On a folding quadcopter, each rear arm turns between two frame plates. A pair of these parts, one on top of the tube and one beneath, fits the round tube to the flat plates and finishes its open end. All positions are along the tube from the pivot, outward positive.

Needs:
- plates 35 mm apart, the tube's axis midway; the arm turns 30 degrees between them
- tube 30 mm outside, 1 mm wall, ending at -16 mm, with 7.45 mm holes top and bottom at 0 and 38 mm
- M4 pivot bolt at 0 and M4 lock bolt at 38 mm, tightened by hand to about 500 N, which must not crush the tube
- the lock bolt's 4 mm square neck, reaching 1.5 mm below the upper plate, held against turning
- 17 N upward at 401 mm
- separate leads, each up to 8 mm thick, leave by the tube's end
- the parts stay on the tube while the frame is open
- 12,000 a year, for outdoor use

A 1 mm tube wall can't take 500 N of bolt pull, so the load has to go through the tube. Each half has two hollow posts that pass its holes and stop 0.1 mm short of the middle. The tube is squeezed by 0.2 mm, then the posts meet. Their smallest section, about 25 mm², sees 500 / 25 = 20 MPa, which suits PA6-GF30.

The posts start at 7.5 mm and press into the 7.45 mm holes, which keeps the halves on until the plates shut them in. Below a 4.5 mm straight land they taper to leave the mould.

A saddle 16 mm wide runs from the end block to 46 mm and gives the plates a flat face, with 0.05 mm of play each. The block is 35 mm wide and 9 mm long, cored to 2 mm walls, with a 22 mm hole for the leads. A square recess at 38 mm holds the bolt's neck. The halves are alike, so one mould makes both.

The model, in CadQuery:

```python
"""Rear clamp."""

import math
import cadquery as cq

REAR_REACH = 401
REAR_LOCK_RADIUS = 38
ARM_D = 30
ROOT_PLAY, ROOT_WALL, ROOT_GAP = 0.05, 2, 0.1  # each half of a root: to its plate, its wall, and back from the split so that it squeezes the tube
PIVOT_BORE = 4.1
NECK_R = 0.8
NECK_RECESS = 1.7
HEAD_BACK, HEAD_L, HEAD_W, LEAD_HOLE = 19, 9, 35, 22  # the square block that closes each rear tube, ahead of the pivot
SADDLE_W = 16
SADDLE_END = 8
SADDLE_POST_D = 7.5
SADDLE_LAND = 4.5
PLATE_GAP = 35
UPPER_Z = PLATE_GAP / 2  # underside of the upper plate, over the tube's axis
ROOT_H = UPPER_Z - ROOT_PLAY
REAR_OVERHANG = HEAD_BACK - ROOT_WALL - 1


def slope(angle):
    return math.tan(math.radians(angle))


def taper(d, height, angle):
    """A round boss or core on z = 0 that narrows upward, or widens if the angle is negative."""
    return cq.Workplane(obj=cq.Solid.makeCone(d / 2, d / 2 - height * slope(angle), height))


def along_arm(d, start, end):
    return cq.Workplane("YZ", origin=(start, 0, 0)).circle(d / 2).extrude(end - start)


def neck_recess():
    """Keeps the lock bolt from turning in the half of a root that lies on top."""
    return (
        cq.Workplane("XY", origin=(0, 0, ROOT_H - NECK_RECESS))
        .rect(PIVOT_BORE + 0.1, PIVOT_BORE + 0.1)
        .extrude(NECK_RECESS)
        .edges("|Z")
        .fillet(NECK_R)
    )


def rear_clamp_outside():
    """x along the tube, 0 at the pivot. Two like halves, each a saddle with half of the square block, are squeezed on the tube by pivot and lock bolt."""
    saddle_start = HEAD_L - HEAD_BACK - ROOT_WALL
    saddle_l = REAR_LOCK_RADIUS + SADDLE_END - saddle_start
    outline = (
        cq.Sketch()
        .push([(HEAD_L / 2 - HEAD_BACK, 0)])
        .rect(HEAD_L, HEAD_W)
        .reset()
        .push([(saddle_start + saddle_l / 2, 0)])
        .rect(saddle_l, SADDLE_W)
        .reset()
        .clean()
        .vertices(">Y or <Y")
        .fillet(1.5)
        .reset()
        .vertices(">X")
        .fillet(2)
        .reset()
    )
    return (
        cq.Workplane("XY", origin=(0, 0, ROOT_GAP))
        .placeSketch(outline)
        .extrude(ROOT_H - ROOT_GAP, taper=0.6)
        .cut(neck_recess().translate((REAR_LOCK_RADIUS, 0, 0)))
    )


def rear_clamp_inside():
    pocket = (
        cq.Workplane("XY", origin=(HEAD_L / 2 - HEAD_BACK, 0, 0))
        .placeSketch(cq.Sketch().rect(HEAD_L - 2 * ROOT_WALL, HEAD_W - 2 * ROOT_WALL).vertices().fillet(0.5))
        .extrude(ROOT_H - ROOT_WALL, taper=0.6)
    )
    room = (
        along_arm(ARM_D, -REAR_OVERHANG, REAR_REACH)
        .union(along_arm(LEAD_HOLE, -HEAD_BACK - 1, 0))
        .union(pocket)
    )
    post = (
        cq.Workplane("XY")
        .circle(SADDLE_POST_D / 2)
        .extrude(SADDLE_LAND)
        .union(taper(SADDLE_POST_D, ROOT_H - ROOT_GAP - SADDLE_LAND, 0.6).translate((0, 0, SADDLE_LAND)))
        .rotate((0, 0, 0), (1, 0, 0), 180)
    )
    bore = taper(PIVOT_BORE, ROOT_H, -0.6).rotate((0, 0, 0), (1, 0, 0), 180)
    for x in (0, REAR_LOCK_RADIUS):
        room = room.cut(post.translate((x, 0, ROOT_H))).union(bore.translate((x, 0, ROOT_H)))
    return room


result = rear_clamp_outside().cut(rear_clamp_inside())
```
